This is the structural heart of a back-support suit's belt: it joins a pivot, two strap loops and two hip springs to a metal band round the pelvis.

Datum: on the spine line, 10 mm above the pivot; x forward, y sideways, z up.

1. Pivot clevis seats on the plane x = 25, with two M6 screws from the front at y ±7, z -30.
2. The pelvic band lies in front, on M5 screws at (±55, -30) and (±62, -98.5).
3. Spring strips stand off x = 25 on M5 screws at y ±100, z -133.5, -98.5 and -68.5. Each strip pulls rearward with up to 700 N.
4. Hip-spring bars point outward from seats at y = ±97, on an axis at x -35, z -30, each held by an M6 screw. Each carries up to 180 N downward, 20 mm outboard of its seat.
5. An 18 mm felt buffer lands on x = 25 at z -98.5.
6. Outdoors; 200 a year; as light as the loads allow.

All the seats but two suit one flat plate, so a 10 mm plate with two folded ears does the job without a joint. The ears bend at 15 mm inside radius, 1.5 times the thickness. That calls for 5052-H32, since 6061-T6 is liable to crack there.

Metal stays only where load runs. An upper beam, deepest at the clevis, leads out to the ears. A lower beam carries a wing for each strip, and two 10 mm posts join the beams.

At the lower beam's M5 hole at y = 62, 700 N × 38 mm is 26.6 N m on a net 28 × 10 mm section, or 57 MPa. Nearer the spine the moment grows, and both beams share it. I estimate about 100 MPa there, still to be tested, against a yield of 160. Toward the middle the beam narrows to 21 mm, which still covers the buffer.

The outline is laser cut and the ears are folded on a brake. Holes are then drilled and tapped in a jig, and the plate is anodised.

CAD program (CadQuery, mm):

```python
"""Lumbar plate."""

import cadquery as cq

SIDES = (-1, 1)
NARROW = 25
M5_CLEAR, M6_CLEAR = 5.5, 6.6
CLEVIS_Z, CLEVIS_PITCH = -30, 14
CLEVIS_SCREWS = [(side * CLEVIS_PITCH / 2, CLEVIS_Z) for side in SIDES]
BAND_Z = -116
CHECK_WIDTH = 20
KEEPER_RIB = 9
CHANNEL_PLAY = 1
CHECK_Z = BAND_Z + (NARROW + CHECK_WIDTH) / 2 + CHANNEL_PLAY + KEEPER_RIB
RIB_LEVELS = [z + way * (width + CHANNEL_PLAY + KEEPER_RIB) / 2 for z, width, way in ((BAND_Z, NARROW, -1), (BAND_Z, NARROW, 1), (CHECK_Z, CHECK_WIDTH, 1))]
STRIP_Y = 100
BAND_SCREWS = [(side * STRIP_Y, z) for z in RIB_LEVELS for side in SIDES]
PLATE_X, PLATE, PLATE_TOP, PLATE_CORNER = 25, 10, -11, 5
EAR_Y, EAR_BEND, EAR_WIDTH = 97, 15, 16
PLATE_Y = EAR_Y - EAR_BEND - PLATE
BEAM_Z, CROWN_Y, KEEL_Z = RIB_LEVELS[1], 18, -48  # the lower beam's middle; the upper beam is deepest at the clevis
WAIST, HAUNCH, WING_ROOT = (22, 21), 35, 25  # the lower beam: half length and depth of its middle, depth at the posts and at the wings
POST_Y, POST_WIDTH, WING_WIDTH, WING_END = 53, 10, 12, 6.5
BELT_SCREWS = [(side * y, z) for y, z in ((55, CLEVIS_Z), (62, BEAM_Z)) for side in SIDES]
BAR_X = -35
BAR_Z = CLEVIS_Z


def plate_outline():
    """The lumbar plate's back, across and up."""
    inner, outer, high, low = STRIP_Y - WING_WIDTH / 2, STRIP_Y + WING_WIDTH / 2, RIB_LEVELS[-1] + WING_END, RIB_LEVELS[0] - WING_END
    post_in, post_out, ear_low = POST_Y - POST_WIDTH / 2, POST_Y + POST_WIDTH / 2, BAR_Z - EAR_WIDTH / 2
    edge = [
        (WAIST[0], BEAM_Z - WAIST[1] / 2), (post_out, BEAM_Z - HAUNCH / 2), (inner, BEAM_Z - WING_ROOT / 2), (inner, low), (outer, low), (outer, high), (inner, high),
        (inner, BEAM_Z + WING_ROOT / 2), (post_out, BEAM_Z + HAUNCH / 2), (post_out, ear_low), (PLATE_Y, ear_low), (PLATE_Y, ear_low + EAR_WIDTH), (post_out, ear_low + EAR_WIDTH), (CROWN_Y, PLATE_TOP),
    ]
    window = [(WAIST[0], BEAM_Z + WAIST[1] / 2), (post_in, BEAM_Z + HAUNCH / 2), (post_in, ear_low), (CLEVIS_PITCH, KEEL_Z)]
    outline = cq.Workplane("YZ", origin=(PLATE_X, 0, 0))
    for corners in (edge, window):
        outline = outline.polyline(corners + [(-y, z) for y, z in corners[::-1]]).close()
    return outline


def ear_outline(side):
    """An ear of the lumbar plate, forward and up."""
    root, low, high = PLATE_X - EAR_BEND, BAR_Z - EAR_WIDTH / 2, BAR_Z + EAR_WIDTH / 2
    return (
        cq.Workplane("XZ", origin=(0, side * EAR_Y, 0))
        .moveTo(root, low)
        .lineTo(BAR_X, low)
        .threePointArc((BAR_X - EAR_WIDTH / 2, BAR_Z), (BAR_X, high))
        .lineTo(root, high)
        .close()
    )


plate = (
    plate_outline()
    .extrude(PLATE)
    .edges("|X")
    .filter(lambda corner: abs(abs(corner.Center().y) - PLATE_Y) > 1)
    .fillet(PLATE_CORNER)
)

for side in SIDES:
    bend = (
        cq.Workplane("XZ", origin=(0, side * PLATE_Y, 0))
        .center(PLATE_X - EAR_BEND, BAR_Z)
        .moveTo(EAR_BEND + PLATE / 2, 0)
        .rect(PLATE, EAR_WIDTH)
        .revolve(90, (0, 0, 0), (0, side, 0))
    )
    plate = plate.union(bend).union(ear_outline(side).extrude(side * PLATE))

for spots, d in ((BAND_SCREWS, 5), (BELT_SCREWS, M5_CLEAR), (CLEVIS_SCREWS, M6_CLEAR)):
    plate = plate.cut(cq.Workplane("YZ", origin=(PLATE_X, 0, 0)).pushPoints(spots).circle(d / 2).extrude(PLATE + 1))
plate = plate.cut(cq.Workplane("XZ", origin=(BAR_X, 0, BAR_Z)).circle(M6_CLEAR / 2).extrude(EAR_Y + 1, both=True))

result = plate
```
